- Carries the swing of a toy robot's thigh up to a crank at the shoulder, so that the arm swings as it walks.
- In side view, from the hip axis with the legs together: the thigh's round boss is 11.88 mm behind and 5.28 mm above; the crank's pin is 8.91 mm in front and 52.04 mm above.
- The boss is ABS, 5.0 mm at its tip and slightly thicker behind. The pin is steel, 2.5 mm.
- The boss swings 14° each way about the hip, the pin about 19° each way about the shoulder, once or twice a second.
- At the pin there is 3.1 mm of room along its axis, between the crank and a rib.
- Load: a slipping clutch limits the crank to about 35 mN m at 9.75 mm radius; push and pull.
- Greased, indoors. 200,000 a year, one pattern for both sides.

The two pivots are 20.79 mm apart in depth and 46.76 mm in height, so the rod is 51.17 mm between centres. The clutch keeps its load to 35/9.75 = 3.6 N.

In push it must not buckle. A bar of 4.2 x 2.6 mm in nylon, taken at a soft 1,000 MPa when moist, holds π² x 1,000 x 6.15/51.17² = 23 N. That is ample, and 2.6 mm leaves 0.5 mm of side play in the room at the pin.

I mould it in PA6, which slides well on both ABS and steel and needs no bushes. The bores are 5.25 mm for the boss, whose taper takes up some of that play, and 2.7 mm for the pin. The eyes round them are 7.8 and 5.9 mm across, so at least 1.2 mm of wall remains between the lead-ins.

The rod is the same on both faces, with a lead-in at each end of each bore. It fits either side of the robot and can't be put in the wrong way up.

The model, in CadQuery:

```python
"""Arm rod. Its origin is not the hip axis but the middle of the boss's bore, halfway through the thickness.
X runs along the rod to the crank's pin, and Z along both pivots."""

import math
import cadquery as cq

RUNNING = 0.2  # play of a moulded journal, which runs greased
BOSS_D = 5.0
SHOULDER_Z = 56  # above the hips
LINK_EYE_D = 7.8
ROD_WIDTH = 4.2
ROD_THICKNESS = 2.6
ROD_PEG_R = 13
CRANK_R = 9.75
CRANK_PIN_D = 2.5
ROD_SLANT = math.degrees(math.asin((ROD_PEG_R + CRANK_R) / SHOULDER_Z))
ROD_LENGTH = SHOULDER_Z * math.cos(math.radians(ROD_SLANT))


def bore(link, at, d, lead=0.3):
    """A hole with a lead-in."""
    link = link.cut(cq.Workplane("XY").moveTo(at, 0).circle(d / 2).extrude(ROD_THICKNESS, both=True))
    return link.edges("%CIRCLE").filter(lambda e: abs(e.radius() - d / 2) < 1e-3).chamfer(lead)


def flat_link(length, width, thickness, second_d, *bores):
    """A bar with an eye at each end. bores: the place and size of each hole, which has a lead-in on both faces."""
    link = cq.Workplane("XY").moveTo(length / 2, 0).rect(length, width).extrude(thickness / 2, both=True)
    for at, d in ((0, LINK_EYE_D), (length, second_d)):
        link = link.union(cq.Workplane("XY").moveTo(at, 0).circle(d / 2).extrude(thickness / 2, both=True))
    for at, d in bores:
        link = bore(link, at, d)
    return link


result = flat_link(ROD_LENGTH, ROD_WIDTH, ROD_THICKNESS, CRANK_PIN_D + 3.4, (0, BOSS_D + 0.25), (ROD_LENGTH, CRANK_PIN_D + RUNNING))
```
